This is the floor of a rescue drone's centre frame, 40 a year, used in salt spray; a matching roof lies 30 mm above it. From the centre, x forward and y left, each of four arms at 45 degrees to x sits in two clamps, 36 mm wide and 10 mm long, at 64 and 108 mm out, with M3 screws 14.5 mm either side of the arm. A hard landing loads an arm's inner clamp with 380 N and its outer one with 460 N the other way. M3 spacers stand at (±70, ±22) and (0, ±48), and M3 board standoffs at (±13, ±33) and (±19, 69). A release fork hangs by M2.5 screws at (21.8, -52.7) and (25.0, -46.4). A 7 mm way for a screwdriver is needed at (-32, ±78), and a servo lead passes near (39, 74).

The plate is a flat pattern of holes that must agree with its neighbours, so I cut it by laser from 2 mm 6061-T6 and anodise it black. Four ears, 38 mm wide, carry the clamps and end 115 mm from the centre, just past the outer ones.

Between each pair of clamps I open a 28 × 24 mm window to save weight. That leaves two unequal strips, together about 23 mm wide near the window's outer end. The outer clamp's 460 N crosses there, half in each plate, and bends the strips. If the bending is nil midway between the clamps, 230 N × 12.8 mm on 15 mm³ makes about 195 MPa, against a yield of 275. Two more windows lighten the rear and the right side.

M3 holes are 3.4 mm and M2.5 holes 2.7 mm, which takes up the spread of many screws. The servo lead gets a 14 × 10 mm opening with 4 mm corners, so that a rubber edging can follow it.

The model, in build123d:

```python
"""Lower plate."""

from build123d import *

CLEAR = {2: 2.2, 2.5: 2.7, 3: 3.4}  # clearance holes by thread
ARM_ANGLES = (45, 135, 225, 315)
PLATE_T = 2
PLATE_X, PLATE_Y = 78, 86
PLATE_QUARTER = [(PLATE_X, 51, 8), (95, 68, 4), (68, 95, 4), (59, PLATE_Y, 8)]
END_SPACER, SIDE_SPACER_Y = (70, 22), 48
CLAMP_AT = (64, 108)  # along the arm
CLAMP_SCREW_Y = 14.5
SERVO_LEAD_HOLE = (39, 74, 14, 10)
REAR_WINDOW, SIDE_WINDOW, ARM_WINDOW = (-46, 0, 36, 44), (3, 69, 48, 20), (86, 28, 24)  # these lighten the plates
POWER_SCREW = (13, 33)
RELEASE_BOARD_Y = 69
RELEASE_SCREW_X = 19
POST_X = -32
POST_SCREW_Y = 78
DRIVER_HOLE = 7
HOLDER_AT, HOLDER_SKEW = (-66, -18), -27
PIN_AT = (94, 134.5)
FORK_SCREWS = (9, 16)
CUT = Mode.SUBTRACT
HOLDER = Pos(*HOLDER_AT) * Rot(0, 0, HOLDER_SKEW)


def under_holder(x, y):
    """The place on the plate of a point in the skewed frame in which the release fork is laid out."""
    return tuple((HOLDER * Pos(x, y)).position)[:2]


def both_sides(x, y):
    return [(x, y), (x, -y)]


CLAMP_HOLES = [tuple((Rot(0, 0, a) * Pos(r, y)).position)[:2] for a in ARM_ANGLES for r in CLAMP_AT for y in (CLAMP_SCREW_Y, -CLAMP_SCREW_Y)]
FRONT_SPACERS, REAR_SPACERS, SIDE_SPACERS = both_sides(*END_SPACER), both_sides(-END_SPACER[0], END_SPACER[1]), both_sides(0, SIDE_SPACER_Y)
SPACERS = FRONT_SPACERS + SIDE_SPACERS + REAR_SPACERS
POWER_HOLES = both_sides(*POWER_SCREW) + both_sides(-POWER_SCREW[0], POWER_SCREW[1])
STANDOFFS = POWER_HOLES + [(x, RELEASE_BOARD_Y) for x in (RELEASE_SCREW_X, -RELEASE_SCREW_X)]
FORK_HOLES = [under_holder(PIN_AT[0], y) for y in FORK_SCREWS]
POST_HOLES = both_sides(POST_X, POST_SCREW_Y)


def outline(corners, plane=Plane.XY):
    """A polygon whose corners (x, y, radius) are rounded."""
    with BuildSketch(plane) as sketch:
        Polygon(*[c[:2] for c in corners], align=None)
        for c in corners:
            if len(c) > 2 and c[2]:
                fillet(sketch.vertices().sort_by_distance((*c[:2], 0))[0], c[2])
    return sketch.sketch


def mirrored(half):
    """The corners of an outline that is symmetric about x."""
    return [*half, *[(x, -y, r) for x, y, r in reversed(half)]]


def centre_plate(windows, holes):
    """holes: the places of each diameter."""
    half = [*PLATE_QUARTER, *[(-x, y, r) for x, y, r in reversed(PLATE_QUARTER)]]
    with BuildPart() as plate:
        extrude(outline(mirrored(half)), PLATE_T, dir=(0, 0, 1))
        with BuildSketch():
            for x, y, length, width in windows:
                with Locations((x, y)):
                    RectangleRounded(length, width, 4)
            with PolarLocations(ARM_WINDOW[0], 4, ARM_ANGLES[0]):
                RectangleRounded(*ARM_WINDOW[1:], 6)
            for d, places in holes.items():
                with Locations(*places):
                    Circle(d / 2)
        extrude(amount=PLATE_T, mode=CUT)
    return plate.part


x, y, length, width = SIDE_WINDOW

result = centre_plate([SERVO_LEAD_HOLE, REAR_WINDOW, (x, -y, length, width)],
                    {CLEAR[3]: CLAMP_HOLES + SPACERS + STANDOFFS, CLEAR[2.5]: FORK_HOLES, DRIVER_HOLE: POST_HOLES})
```
